A cable-stripping machine has three alike ball-screw drives. In each, one bracket holds the screw's fixed bearing and the servo motor in line; a bellows coupling joins them and tolerates little offset. Lengths run from the bearing's flange seat.

- Axis: 36 mm above the mounting surface.
- Bearing FK12: 36 mm spigot pointing away from the motor, 44 mm square flange, four M4 on a 44 mm circle.
- Motor: face 82 mm behind the seat, 50 mm spigot, four M5 on a 70 mm circle.
- Coupling: 40 mm across.
- Thrust: up to 4300 N either way at the motor's peak.
- Room: the nut's screw heads come to 20 mm ahead of the seat. A wall stands 36 mm to one side of the axis; over it a roof begins 67.5 mm above the mounting surface and rises at 30 degrees across the drive.
- Indoors, with loose braid about.
- 450 a year.

The coupling needs bearing and motor on one axis, so both seats belong in one piece. I mill it from a 6061 block and bore both in one set-up from the motor's side, where the 50 mm bore lets the tool through to the 36 mm one.

The bearing's wall takes the thrust and is 16 mm thick. At its lower screw holes about 40 mm of width is left: 4300 N x 15.6 mm / (40 x 16²/6 mm³) = 39 MPa, which is low for 6061-T6. The motor's wall carries only the motor and its torque, so 10 mm is enough.

The base is 12 mm thick and leaves 4 mm under the coupling. It is worked harder than the wall: thrust toward the motor bends it at the front screws, where their holes leave 52.8 mm of width. 4300 N x 30 mm / (52.8 x 12²/6 mm³) = 102 MPa, and 7 MPa of direct pressure comes on top; that is still under half of the 276 MPa at which 6061-T6 yields. Its four M6 screws stand 26 mm either side of the axis, outside the coupling's 20 mm radius, where a key reaches them from above. The two lower motor threads are blind, because they run into the base. At 66 mm wide the bracket clears the side wall by 3 mm.

The model, in build123d:

```python
"""Drive bracket. The origin lies on the axis at the screw's shoulder, 19 mm ahead of the bearing's flange seat; z points away from the motor, y up."""

import math
from build123d import *

PITCH = {3: 0.5, 4: 0.7, 5: 0.8, 6: 1, 8: 1.25, 10: 1.5}
CLEAR = {3: 3.4, 4: 4.5, 5: 5.5, 6: 6.6, 8: 9}
LEAD_IN = 0.4
SCREW_H = 36
DRIVE_W, DRIVE_BASE, DRIVE_TOP, SUPPORT_TOP = 66, 12, 32, 23
SUPPORT_SEAT, SUPPORT_CIRCLE, MOTOR_SEAT, MOTOR_CIRCLE, MOTOR_WALL = 19, 44, 101, 70, 10  # the two seats lie so far behind the origin
SUPPORT_BORE = 36
MOTOR_BORE = 50
DRIVE_FEET = [(s * 26, z) for s in (-1, 1) for z in (-42, -80)]
UP = (0, 0, 1)
DOWN = (0, 0, -1)
FRONT = (0, -1, 0)
BACK = (0, 1, 0)
RIGHT = (1, 0, 0)
ON = (Align.CENTER, Align.CENTER, Align.MIN)


def facing(at, way, x=None):
    """A place whose z axis looks along way."""
    way = Vector(way).normalized()
    x = Vector(x or (BACK if abs(way.X) > 0.9 else RIGHT))
    return Plane(at, x_dir=x - way * x.dot(way), z_dir=way).location


def circle(d, count, start=0):
    return [(d / 2 * math.cos(a), d / 2 * math.sin(a)) for a in (math.radians(start + 360 * k / count) for k in range(count))]


def outline(*corners):
    """A sketch through corners (u, v), or (u, v, radius) where they are rounded."""
    with BuildSketch() as sketch:
        Polygon(*[c[:2] for c in corners], align=None)
        for u, v, radius in (c for c in corners if len(c) > 2):
            fillet(sketch.vertices().sort_by_distance((u, v, 0))[0], radius)
    return sketch.sketch


def prism(sketch, axis, start, end, mode=Mode.ADD):
    """Extrudes a sketch along x (drawn in y, z), y (drawn in x, z) or z."""
    plane, way = {"x": (Plane.YZ.offset(start), RIGHT), "y": (Plane.XZ.offset(-start), BACK), "z": (Plane.XY.offset(start), UP)}[axis]
    extrude(plane * sketch, amount=end - start, dir=way, mode=mode)


def rounds(points, way, d, length, mode=Mode.ADD):
    with Locations(*[facing(p, way) for p in points]):
        Cylinder(d / 2, length, align=ON, mode=mode)


def holes(points, way, d, depth):
    rounds(points, way, d, depth, Mode.SUBTRACT)


def bored(points, way, d, depth):
    """Seats, with a lead-in."""
    holes(points, way, d, depth)
    with Locations(*[facing(p, way) for p in points]):
        Cone(d / 2 + LEAD_IN, d / 2, LEAD_IN, align=ON, mode=Mode.SUBTRACT)


def tapped(points, way, m, depth, drilled=holes):
    """Blind threads, drilled three pitches deeper."""
    holes(points, way, m, depth)
    drilled(points, way, round(m - PITCH[m] + 0.01, 1), depth + 3 * PITCH[m])


def level(points, z):
    return [(x, y, z) for x, y in points]


with BuildPart() as bracket:
    floor, wall = DRIVE_BASE - SCREW_H, MOTOR_WALL - MOTOR_SEAT
    prism(outline((-SCREW_H, -3), (-SCREW_H, -MOTOR_SEAT), (DRIVE_TOP, -MOTOR_SEAT), (DRIVE_TOP, wall), (floor, wall), (floor, -SUPPORT_SEAT), (SUPPORT_TOP, -SUPPORT_SEAT), (SUPPORT_TOP, -3)), "x", -DRIVE_W / 2, DRIVE_W / 2)
    holes([(0, 0, -SUPPORT_SEAT)], UP, SUPPORT_BORE, SUPPORT_SEAT)  # FK 12 mount
    holes(level(circle(SUPPORT_CIRCLE, 4, 45), 0), DOWN, 4, SUPPORT_SEAT)
    bored([(0, 0, -MOTOR_SEAT)], UP, MOTOR_BORE, MOTOR_WALL + 1)  # servo 60 input
    holes(level(circle(MOTOR_CIRCLE, 4, 45)[:2], wall), DOWN, 5, MOTOR_WALL)
    tapped(level(circle(MOTOR_CIRCLE, 4, 45)[2:], -MOTOR_SEAT), UP, 5, MOTOR_WALL)
    holes([(x, floor, z) for x, z in DRIVE_FEET], FRONT, CLEAR[6], DRIVE_BASE)

result = bracket.part
```
